Please design the member along the top of each side of our spot welder's bench. Distances are from the front face of the front leg.

- It lies on two 40 x 40 mm legs, at 0 to 40 and 560 to 600 mm. A 2 mm plate closes its rear end at 598.
- Three 40 x 40 mm cross members meet its inner face, centred at 98, 190 and 580.
- A 10 mm worktop lies flat on it, 40 mm above the legs.
- M6 screws come down on its centreline at 96, 392 and 560. The rear two hold the cabinet and must also earth the bench.
- A sheet apron slopes past its front end at 30° to the vertical. Its inner face is at 14.8 mm under the worktop, and its rear lip stands on this member at 77 mm. Flat sheet covers the outer face.

At worst it carries 415 N from the worktop and about 220 N from the cabinet. We need 600 a year.

This rail joins legs, cross members and worktop, so it is the same 40 x 40 mm section as its neighbours: S235 tube with a 1.5 mm wall, sawn to 598 mm.

If all 635 N stood midway between the legs, the moment would be 635 x 520 / 4 = 83 N·m. Beside a screw hole the section modulus is about 2,300 mm³, which gives 36 N/mm². A thicker wall would only add mass.

The front end is sawn at 30°, so its top edge starts 23 mm back and the nose stays 7 mm behind the apron. A square end would run through the sheet.

The inside of the tube can't be reached, so the M6 threads are blind rivet nuts set from above. Their 9 mm holes are countersunk to 11 mm, and the worktop lies flat over them. The rail is powder coated after welding, but the nut seats are masked: bare metal there carries the earth from the cabinet screws into the bench.

CAD program (CadQuery, mm):

```python
"""Top side rail. Lies on both legs; its nose is mitred to pass under the apron.
Drawn on end: z runs back from the front face of the front leg, and +y is up."""

from math import radians, tan
import cadquery as cq

SIDES = (-1, 1)  # left, right
DEPTH = 600
TUBE, TUBE_R = 40, 3
TUBE_WALL = 1.5
FOOT_T = 2  # plates that close the legs and the top rails
TOP_RAIL_L = DEPTH - FOOT_T
APRON_SLOPE = 30
WORKTOP_SCREW_Y = 96
PANEL_Y = 350
PANEL_T = 2
SHELL_Y = PANEL_Y + PANEL_T
SHELL_MID_Y = (DEPTH + SHELL_Y) / 2
UPRIGHT_BOLT_PITCH = 168
UPRIGHT_BOLT_YS = [SHELL_MID_Y + side * UPRIGHT_BOLT_PITCH / 2 for side in SIDES]
RIVET_NUT_D = 9
RIVET_NUT_HEAD = 11


def rounded_bar(w, h, r, length):
    return cq.Workplane("XY").rect(w, h).extrude(length).edges("|Z").fillet(r)


def tube(w, h, length):
    bore = rounded_bar(w - 2 * TUBE_WALL, h - 2 * TUBE_WALL, TUBE_R - TUBE_WALL, length)
    return rounded_bar(w, h, TUBE_R, length).cut(bore)


mitre = (
    cq.Workplane("YZ")
    .polyline([(-TUBE / 2, 0), (TUBE / 2, 0), (TUBE / 2, TUBE * tan(radians(APRON_SLOPE)))])
    .close()
    .extrude(TUBE, both=True)
)

rail = (
    tube(TUBE, TUBE, TOP_RAIL_L)
    .cut(mitre)
    .copyWorkplane(cq.Workplane("ZX", origin=(0, TUBE / 2, 0)))
    .pushPoints([(y, 0) for y in (WORKTOP_SCREW_Y, *UPRIGHT_BOLT_YS)])
    .cskHole(RIVET_NUT_D, RIVET_NUT_HEAD, 90, depth=TUBE_WALL)
)

result = rail
```
